It closes a toy robot's gearbox on the left and carries the sound board. Sizes are in mm: (back, up) from the crankshaft's axis, height from the seam.

- Crankshaft 4.0 turns here; its gear, of radius 8.3, ends 2.5 high. Hip rods 4.0 at (0, −24), (12, −24) slip in; collars 5.4 across, 0.8 high.
- Pins 2.0 at (5.25, 9.1), (−2.4, 15.5), (4.9, 22.3) end 9.2, 10.8 and 14.6 high. Their wheels, of radius 7.8, 7.8 and 8.3, end at 5.8, 9.1 and 12.4.
- Motor at (0.9, 31.8): can 20.1 across and 15.1 between its upper and lower flats, face 5.8 high, nose 6.15 × 1.7, pinion 5.9 across up to 12.7, then a 3.6 hub up to 15.8.
- Screws 2.3 × 6 arrive at (−9.1, 7.3), (11.4, −5.5), (6, −17.5).
- Board 17.4 high, screwed at (−4.8, 14.6), (12.6, 34.6), resting at (−5, 34.5).
- Body keys 10 × 2.2 enter the back at −11.4 and 20 up.
- A crank of radius 4.8 turns from 8.2 high. Its lever, from 12.6 to 15.8 high, reaches 7.6 up, with leads above. The leg swings on the front hip rod, also from 8.2 high.
- Yearly: 100,000.

The crank forbids anything above 8 near its axis, yet the upper wheels reach 12.4. So the cover is stepped: flat at 8 below, then round drums about 11 and 15 high over the second and third wheels. A single deep box would hit the crank.

It is moulded in ABS with 1.4 walls, and the drums' feet are rounded.

- A collar with a 6.22 seat centres the motor's nose and stops its face. It is cut open on one side, where the third wheel overlaps it.
- The pinion ends at 15.8, above the drum, so it gets a 7 mm hole and stays 1.6 below the board.
- Each pin has a closed cap, and can't creep out.
- The hip rods get running bores of 4.1, so the cover slides on over them.
- Two posts and a rest carry the board. The screws bite in 1.85 pilots.
- A shelf above the lever keeps the leads out of the crank.

CAD program (FreeCAD, mm):

```python
"""Gear cover. u (X) runs back, v (Y) up and h (Z) out from the seam. The crankshaft's axis is at (-8, 124), not at the origin."""

import math
import FreeCAD as App
import Part
from FreeCAD import Vector

DRAFT = 1.5  # degrees on skins
PIN_DRAFT, BORE_DRAFT = 0.7, 0.6  # degrees on bosses and ribs, and in pilots and seats
SHUT_OFF = 3  # degrees on open ends and windows, where steel shuts on steel
SLOPE = math.tan(math.radians(DRAFT))
SCREW_SHORT = 6
PILOT_D = 1.85
POST_D = 4.5
REGISTER = 1.0
PIN_LENGTH = 16
PIN_SEAT_D = 2.03
LEAD_IN = 0.3
KEY_PLAY = 0.1  # on each side of a key that case and cover close round
CASE_KEYS, CASE_KEY = (112.6, 144), (10, 2.2)  # their heights; width and thickness
HIP_Y = -8
HIP_Z = 100
LINK_SPAN = 12
ROD_D = 4
ROD_RUN_D = 4.1
ROD_COLLAR = (5.4, 1.6)
MODULE = 0.5
STAGES = ((10, 32), (10, 30), (10, 30), (9, 32))  # teeth of pinion and wheel, from the crankshaft to the motor: 102.4 to 1
SHIFT = 0.4  # pinions are shifted out, wheels in
STAGE_LEANS = (30, -50, 47, -23)  # degrees from upright toward the back, from each shaft to the next
WHEEL_X, WHEEL_THICK, GEAR_GAP = (-0.5, 3, 6.3, 9.6), 2.8, 0.2  # where each wheel starts
GEAR_PIN_X, GATE_ROOM_D = (-6.8, -5.2, -1.4), 3.2  # the pins' seats in the cover are countersunk over the stubs of the gears' ring gates
CRANK_ABOVE_HIP = 24
SHAFT_RUN_D = 4.1
MOTOR_D, MOTOR_FLATS, MOTOR_X = 20.1, 15.1, 5.8  # the 130 frame; height of its face from the seam
MOTOR_NOSE = (6.15, 1.7)
CASE_HALF, CASE_WALL, CASE_REAR = 8, 1.4, 7.1
CASE_COVE = CASE_WALL / 2
CASE_LOWER = ((-11.6, 96), (CASE_REAR - 1.5, 96), (CASE_REAR, 97.5), (CASE_REAR, 151), (-14, 152), (-20.6, 140.5), (-20.6, 128.5))
CASE_STEPS = (11.2, 14.8)  # how far the cover stands out over the second wheel, and over the third wheel and the motor
CASE_SCREWS, CASE_PILOTS = ((-17.1, 131.3), (3.4, 118.5), (-2, 106.5)), (6, 6, 6)
NOSE_SEAT_D, NOSE_COLLAR_D, PINION_ROOM_D = 6.22, 9.4, 7  # a collar in the cover, open toward the third wheel, seats the motor's nose
SHELF = (-13.5, 1.5, 132.4, 133.6, 16.4)  # u and v from and to, and h: over the lever, it keeps the leads out of the crank
BOARD_AT = (-16, 135.5)
BOARD_X = 17.4
BOARD_THICK = 1
BOARD_SCREWS, BOARD_PROP = ((3.2, 3.1), (20.6, 23.1)), (3, 23)


def polar(radius, degrees, about=(0, 0)):
    return about[0] + radius * math.cos(math.radians(degrees)), about[1] + radius * math.sin(math.radians(degrees))


def inset(corners, amount):
    """The corners of a convex outline, counterclockwise, with its sides moved in by the amount."""
    moved = []
    for i, (u, v) in enumerate(corners):
        before, after = corners[i - 1], corners[(i + 1) % len(corners)]
        a = Vector(before[1] - v, u - before[0], 0).normalize()
        b = Vector(v - after[1], after[0] - u, 0).normalize()
        shift = (a + b) * (amount / (1 + a.dot(b)))
        moved.append((u + shift.x, v + shift.y))
    return moved


def prism(corners, h0, h1, draft=PIN_DRAFT):
    """The outline, drawn from h0 to h1. It narrows toward h1, or widens with a negative draft."""
    start = [Vector(u, v, h0) for u, v in corners]
    end = [Vector(u, v, h1) for u, v in inset(corners, abs(h1 - h0) * math.tan(math.radians(draft)))]
    rings = [start, end]
    for i in range(len(start)):
        rings.append([start[i - 1], start[i], end[i], end[i - 1]])
    return Part.Solid(Part.Shell([Part.Face(Part.makePolygon(ring + ring[:1])) for ring in rings]))


def block(top, wall=0.0):
    """The lower case up to the height top, reaching just past the parting face.
    With wall: the room inside it, whose corners have a radius of half the wall."""
    radius = wall / 2
    low = -0.6 - wall / 3
    corners = inset(CASE_LOWER, (wall + radius) / math.cos(math.radians(DRAFT)) + low * SLOPE)
    solid = prism(corners, low, top - wall - radius, DRAFT)
    return Part.Solid(solid.makeOffsetShape(radius, 0.0001).Shells[0]) if radius else solid


def slab(u0, u1, v0, v1, h0, h1, draft=PIN_DRAFT):
    return prism([(u0, v0), (u1, v0), (u1, v1), (u0, v1)], h0, h1, draft)


def peg(at, d, h0, h1, draft=PIN_DRAFT):
    """A round peg or bore of diameter d at h0. It narrows toward h1, or widens with a negative draft."""
    base, way, long = Vector(at[0], at[1], h0), Vector(0, 0, math.copysign(1, h1 - h0)), abs(h1 - h0)
    if not draft:
        return Part.makeCylinder(d / 2, long, base, way)
    return Part.makeCone(d / 2, d / 2 - long * math.tan(math.radians(draft)), long, base, way)


def funnel(at, d, h, deep):
    """A lead-in of 45 degrees at the mouth h of a bore that goes on toward h + deep."""
    past = math.copysign(0.1, deep)
    return peg(at, d + 2 * abs(deep + past), h - past, h + deep + past, 45)


def flared(boss, at, h, way, r):
    """The round boss up to the floor h, with its root rounded into a thin pad just behind that floor.
    The boss stands below the floor if way is 1, and above it if way is -1."""
    axis, wide = Vector(0, 0, way), boss.BoundBox.XLength
    behind = Part.makeCylinder(2 * wide, 100, Vector(at[0], at[1], h + 0.1 * way), axis)
    face = h + 0.03 * way
    pad = Part.makeCylinder(wide, 0.3, Vector(at[0], at[1], face), axis)
    foot = boss.cut(behind).fuse(pad).Solids[0]
    root = [e for e in foot.Edges
            if isinstance(e.Curve, Part.Circle) and abs(e.CenterOfMass.z - face) < 0.001 and e.Curve.Radius < 0.7 * wide]
    return foot.makeFillet(r, root)


def posts(places):
    return [peg(at, POST_D, -REGISTER - 1, 35, -PIN_DRAFT) for at in places]


def rounded(solid, r):
    """A peg, rounded round its highest face."""
    return solid.makeFillet(r, [max(solid.Edges, key=lambda e: e.CenterOfMass.z)])


def running_bore(at, d, top):
    """A bore that is straight for its last 3 mm under top, and opens with draft toward the parting face."""
    mouth = Part.makeCone(d / 2 + (top - 2) * SLOPE / 2, d / 2, top - 2, Vector(at[0], at[1], -1))
    return mouth.fuse(peg(at, d, top - 3, top + 1, 0))


HIP, LINK_TOP = (HIP_Y, HIP_Z), (HIP_Y + LINK_SPAN, HIP_Z)


def shafts():
    """Crankshaft, the three gear pins and the motor."""
    places = [(HIP_Y, HIP_Z + CRANK_ABOVE_HIP)]
    for teeth, lean in zip(STAGES, STAGE_LEANS):
        places.append(polar(MODULE * sum(teeth) / 2, 90 - lean, places[-1]))
    return places


CRANK, *GEAR_PINS, MOTOR = shafts()
*BOARD_POSTS, BOARD_REST = [(BOARD_AT[0] + u, BOARD_AT[1] + v) for u, v in (*BOARD_SCREWS, BOARD_PROP)]


def tip_radius(teeth):
    """Of a wheel."""
    return MODULE * (teeth / 2 - SHIFT + 1)


def motor_hood(grow, corner, h0, h1, r):
    """The can of the 130 frame, with play or a wall round it, drawn from h0 up to h1.
    Its upright corners have the radius corner at h0, and its top edge has the radius r."""
    big, flat = MOTOR_D / 2 + grow, MOTOR_FLATS / 2 + grow
    y = flat - corner
    x = math.sqrt((big - corner) ** 2 - y ** 2)
    a = math.degrees(math.atan2(y, x))
    # the flank and the rounding over it: distance out from the outline, and height
    lean = math.radians(PIN_DRAFT)
    d, h = -(h1 - r - h0) * math.tan(lean) - r / math.cos(lean), h1 - r
    half = (lean + math.pi / 2) / 2
    profile = [(0, h0), (d + r * math.cos(lean), h + r * math.sin(lean)), (d + r * math.cos(half), h + r * math.sin(half)), (d, h1)]
    arcs = [((0, 0), big, -a, a), ((x, y), corner, a, 90), ((-x, y), corner, 90, 180 - a),
            ((0, 0), big, 180 - a, 180 + a), ((-x, -y), corner, 180 + a, 270), ((x, -y), corner, 270, 360 - a)]
    faces = []
    for centre, radius, start, end in arcs:
        foot, bend, middle, top = [Vector(*polar(radius + out, start, centre), high) for out, high in profile]
        flank = Part.Wire([Part.makeLine(foot, bend), Part.Arc(bend, middle, top).toShape()])
        faces += flank.revolve(Vector(centre[0], centre[1], 0), Vector(0, 0, 1), end - start).Faces
        if start in (90, 270):
            faces += flank.extrude(Vector(-2 * centre[0], 0, 0)).Faces
    caps = []
    for level in (h0, h1):
        rim = [e for f in faces for e in f.Edges if abs(e.CenterOfMass.z - level) < 0.0001]
        caps.append(Part.Face(Part.Wire(Part.sortEdges(rim)[0])))
    return Part.Solid(Part.Shell(faces + caps)).translated(Vector(MOTOR[0], MOTOR[1], 0))


def case_body(wall=0.0):
    """The cover steps out over the two upper wheels and the motor."""
    edge = CASE_COVE + CASE_WALL - wall
    lower = block(CASE_HALF, wall)
    motor = motor_hood(0.35 + CASE_WALL - wall, 1.1 + CASE_WALL - wall, -0.5 - wall / 3, CASE_STEPS[1] - wall, edge)
    drums = [peg(at, 2 * (tip_radius(teeth) + 0.45 + CASE_WALL - wall), high - 0.1 - wall, -0.4 - wall / 3, -PIN_DRAFT)
             for at, (_, teeth), high in zip(GEAR_PINS[1:], STAGES[2:], CASE_STEPS)]
    return [lower, motor, *(rounded(drum, edge) for drum in drums)]


def case_relief(drums):
    """The shelf over the lever, a swelling round the rear rod's collar, and a fillet at the foot of each drum."""
    over = block(1.2 * CASE_HALF)
    feet = [s for drum, at in zip(drums, GEAR_PINS[1:]) for s in flared(drum, at, CASE_HALF, -1, CASE_COVE).common(over).Solids]
    return [slab(*SHELF[:4], CASE_HALF - 0.5, SHELF[4]), peg(LINK_TOP, ROD_COLLAR[0] + 2.4, -0.3, CASE_HALF - 0.5, DRAFT), *feet]


def rod_hubs():
    return [flared(peg(at, ROD_D + 3.6, -2, 30, -PIN_DRAFT), at, CASE_HALF - CASE_WALL, 1, CASE_WALL / 2) for at in (HIP, LINK_TOP)]


def rod_seats(d, play):
    """Bores for both hip rods, each with the room for half of its collar."""
    return [s for at in (HIP, LINK_TOP) for s in (running_bore(at, d, CASE_HALF), peg(at, ROD_COLLAR[0] + 0.2, ROD_COLLAR[1] / 2 + play, -1, -SHUT_OFF))]


def case_notches():
    """For the torso's keys."""
    half = CASE_KEY[1] / 2 + KEY_PLAY
    return [slab(CASE_REAR - 2, CASE_REAR + 1, v - half, v + half, CASE_KEY[0] / 2 + 2 * KEY_PLAY, -1, -SHUT_OFF) for v in CASE_KEYS]


def gear_cover_openings():
    """The motor pinion's room, and the pilots of the board's screws."""
    return [peg(MOTOR, PINION_ROOM_D, MOTOR_X + MOTOR_NOSE[1] + 0.2, 30, -SHUT_OFF),
            *(peg(at, PILOT_D, BOARD_X + 1, BOARD_X + BOARD_THICK - SCREW_SHORT - 0.6, BORE_DRAFT) for at in BOARD_POSTS)]


body = case_body()
cover = body[0].multiFuse(body[1:] + case_relief(body[2:])).removeSplitter()
# two posts and a rest for the board, and a cap over each gear's pin
cover = cover.multiFuse([peg(at, POST_D, BOARD_X, -0.3, -BORE_DRAFT) for at in BOARD_POSTS]
                        + [peg(BOARD_REST, 2.4, BOARD_X, CASE_STEPS[1] - 0.5, -SHUT_OFF)]).removeSplitter()
cover = cover.multiFuse([peg(at, POST_D - 0.1, x + PIN_LENGTH + 1.2, CASE_HALF - 0.5, -PIN_DRAFT)
                         for at, x in zip(GEAR_PINS, GEAR_PIN_X)]).removeSplitter()
ends = [x + WHEEL_THICK + GEAR_GAP for x in WHEEL_X[1:]]
rests = [peg(at, 4, x, 30, -PIN_DRAFT) for at, x in zip(GEAR_PINS, ends)]
wheel_room = peg(GEAR_PINS[2], 2 * tip_radius(STAGES[3][1]) + 0.7, 0, 30, 0.3)
rests[1] = rests[1].cut(wheel_room)
# the collar that seats the motor's nose and stops its face, and the boss round the rear post's pilot
collar = peg(MOTOR, NOSE_COLLAR_D, MOTOR_X + 0.05, 30, -PIN_DRAFT)
collar = collar.cut([peg(MOTOR, NOSE_SEAT_D, MOTOR_X, 31, BORE_DRAFT), wheel_room, funnel(MOTOR, NOSE_SEAT_D, MOTOR_X + 0.05, LEAD_IN)])
boss = peg(BOARD_POSTS[1], POST_D - 0.5, BOARD_X - 6.8, 30, -PIN_DRAFT)

# the room, all but the bosses and ribs to keep, and the trim at the parting face
room = case_body(CASE_WALL)
room = room[0].multiFuse(room[1:]).removeSplitter()
for keep in [*posts(CASE_SCREWS), *rod_hubs(), *rests, collar, boss]:
    room = room.cut(keep)
cover = cover.cut(room)
cover = cover.cut(Part.makeBox(600, 600, 20, Vector(-300, -300, -20)))

cover = cover.cut([*case_notches(), *gear_cover_openings()])
cover = cover.cut([peg(at, PIN_SEAT_D, 1, x + PIN_LENGTH + 0.1, 0) for at, x in zip(GEAR_PINS, GEAR_PIN_X)])
cover = cover.cut([peg(CRANK, SHAFT_RUN_D, -1, 30, 0), *rod_seats(ROD_RUN_D, KEY_PLAY)])
cover = cover.cut([funnel(at, PIN_SEAT_D, x, (GATE_ROOM_D - PIN_SEAT_D) / 2) for at, x in zip(GEAR_PINS, ends)])

# gives the posts their tips, and cores them for the screws
cover = cover.multiFuse([peg(at, POST_D - 0.1, 0.5, -REGISTER) for at in CASE_SCREWS]).removeSplitter()
cover = cover.cut([peg(at, PILOT_D, -REGISTER - 1, deep, BORE_DRAFT) for at, deep in zip(CASE_SCREWS, CASE_PILOTS)])

result = cover.removeSplitter()
Part.show(result)
```
